This screw sets how far a sprung track idler may travel, and draws it back for a change of track. Datum: the front face of a fixed wall, in mm.

- The wall is 8 thick with a 14.2 bore. The screw turns there and stays put lengthwise.
- In front, an M10 nut that can't turn, 15.8 long, moves with its middle between 18 and 45 from the wall. It sits in a fork, whose 11 bore clears the screw. Drawn right back, the fork's end comes to 4 from the wall, where it may stop against the screw, and its bore reaches to 56. A coil spring, 32 inside, surrounds all this.
- Behind the wall a disc spring, 28 x 14.2 x 0.8 and 1.8 high, should be squeezed by 0.4 to hold the setting by friction. An M10 washer (2) and a thin nut (5) close the stack for good.
- Pull toward the front: up to 2,320 N. Blows push to the rear.
- Turned by a 7 mm ring spanner, 6.5 thick. Another part stands 31 behind the datum.
- Mud; 120 a year.

Blows and pull go opposite ways, so the screw needs a stop on each side of the wall. In front I turn a 22 mm collar, 4 thick, which fits inside the coil spring and takes the blows. Behind, the washer and thin nut take the pull.

The journal between them is 14 mm across and 9.4 long: the wall's 8 plus the disc spring at 1.4. The nut tightens against the journal's shoulder, so the squeeze comes out right without measuring.

The front M10 thread is 52 mm long and covers the nut's whole path. At its relief groove, 7.75 mm across, 2,320 N makes 49 MPa, which is light work for C45. Zinc plating keeps off rust.

The tail ends in a 7 mm hexagon, small enough for the thin nut to pass over. It is 5 mm long and ends 23 behind the datum, which leaves 8 mm for the spanner's ring.

The model, in FreeCAD:

```python
"""Jack screw. It turns on the spot, and sets the M10 nut. A disc spring on its journal presses its collar on the wall.

z = 0 is the wall's front face, and z runs to the rear.
"""

import math
import FreeCAD as App
import Part
from FreeCAD import Vector

PITCH = {3: 0.5, 4: 0.7, 5: 0.8, 6: 1, 8: 1.25, 10: 1.5}  # ISO coarse threads
LEAD_IN, CENTRE_HOLE = 0.5, 3
GUIDE_WEB = 8
JACK_M, JACK_THREAD, JACK_COLLAR_D, JACK_COLLAR_T, JACK_JOURNAL_D = 10, 52, 22, 4, 14
JACK_DISC, JACK_DISC_SQUEEZE = dict(outer=28, bore=14.2, t=0.8, height=1.8), 0.4  # DIN 2093 C: 550 N, whose friction holds the screw with 1.2 N m
JACK_JOURNAL_L = GUIDE_WEB + JACK_DISC["height"] - JACK_DISC_SQUEEZE
JACK_TAIL = 18
JACK_HEX, JACK_HEX_L = 7, 5  # a ring spanner turns it


def relief(m):
    """Diameter and width of the groove in which a thread ends."""
    return m - 1.5 * PITCH[m], 1.7 * PITCH[m]


def stud(m, z0, z1):
    """The (diameter, z) points of a thread that stands on a shoulder at z0, with its relief and its chamfer."""
    way, p, (neck, width) = math.copysign(1, z1 - z0), PITCH[m], relief(m)
    return [
        (neck, z0),
        (neck, z0 + way * width),
        (m, z0 + way * width),
        (m, z1 - way * 0.7 * p),
        (m - 1.4 * p, z1),
    ]


JACK_TIP = -JACK_COLLAR_T - JACK_THREAD
JACK_END = JACK_TAIL + JACK_HEX_L


def jack_blank():
    profile = [
        (0, JACK_TIP + CENTRE_HOLE / 2 / math.tan(math.radians(30))),
        (CENTRE_HOLE, JACK_TIP),
        *reversed(stud(JACK_M, -JACK_COLLAR_T, JACK_TIP)),
        (JACK_COLLAR_D - 2 * LEAD_IN, -JACK_COLLAR_T),
        (JACK_COLLAR_D, -JACK_COLLAR_T + LEAD_IN),
        (JACK_COLLAR_D, -LEAD_IN),
        (JACK_COLLAR_D - 2 * LEAD_IN, 0),
        (JACK_JOURNAL_D, 0),
        (JACK_JOURNAL_D, JACK_JOURNAL_L - LEAD_IN),
        (JACK_JOURNAL_D - 2 * LEAD_IN, JACK_JOURNAL_L),
        *stud(JACK_M, JACK_JOURNAL_L, JACK_TAIL),
        (JACK_M - 1.4 * PITCH[JACK_M], JACK_END),  # the nut passes over it
        (0, JACK_END),
    ]
    points = [Vector(d / 2, 0, z) for d, z in profile]
    face = Part.Face(Part.makePolygon(points + points[:1]))
    return face.revolve(Vector(0, 0, 0), Vector(0, 0, 1), 360)


hex_r = JACK_HEX / 2 / math.cos(math.radians(30))
corners = [Vector(hex_r * math.cos(math.radians(60 * i)), hex_r * math.sin(math.radians(60 * i)), JACK_TAIL) for i in range(6)]
hexagon = Part.Face(Part.makePolygon(corners + corners[:1])).extrude(Vector(0, 0, JACK_HEX_L))
around = Part.makeCylinder(JACK_M, JACK_HEX_L, Vector(0, 0, JACK_TAIL)).cut(hexagon)
screw = jack_blank().cut(around)

result = screw
Part.show(result)
```
